- Gives the balancing machine somewhere to take metal off a 40,000 rpm motor shaft. One stands at each end of the magnet rotor, which can't be cut itself.
- Two to a spindle, 600 a year.
- Shaft: 9.96 mm in diameter at both places. The front one stands against a 10.8 mm shoulder.
- Rotor: 15 mm outside, 10 mm bore, 48 mm long. The sleeves touch its ends and are fixed for good, together with it.
- Each has 6 mm of length.
- Round them is the stator's bore, 15.8 mm, which must never be touched.
- The assembled shaft weighs about 0.2 kg and is balanced to G1.
- The magnets' field and the windings' heat are close by.

Metal for balancing should come off easily and leave the magnets' field alone. Brass C360 does both, and being dense it corrects more for each cut. Each sleeve weighs 4.3 g.

G1 at this speed allows a 0.2 kg shaft an offset of 0.24 µm, about 0.024 g mm in each plane. At the sleeve's rim that is 3.3 mg, so a light touch of the cutter is all that the last correction takes.

The outside is 14.4 mm, smaller than the rotor, which leaves 0.7 mm to the stator. The rim runs at 30 m/s, and 8,500 x 30² gives 7.7 MPa of hoop stress, harmless for brass.

A plain 10 mm bore leaves 0.04 mm on the shaft for retaining compound. Both ends are alike, so a sleeve can't go on the wrong way round. It is turned complete from bar, and the dressing waits until it is bonded.

The model, in CadQuery:

```python
"""Rotor sleeve."""

import cadquery as cq

ROTOR_BORE = 10
ROTOR_SLEEVE_L = 6
ROTOR_SLEEVE_D = 14.4
ROTOR_SLEEVE_CHAMFER = 0.2


result = (
    cq.Workplane("XY")
    .circle(ROTOR_SLEEVE_D / 2)
    .circle(ROTOR_BORE / 2)
    .extrude(ROTOR_SLEEVE_L)
    .edges("%CIRCLE")
    .chamfer(ROTOR_SLEEVE_CHAMFER)
)
```
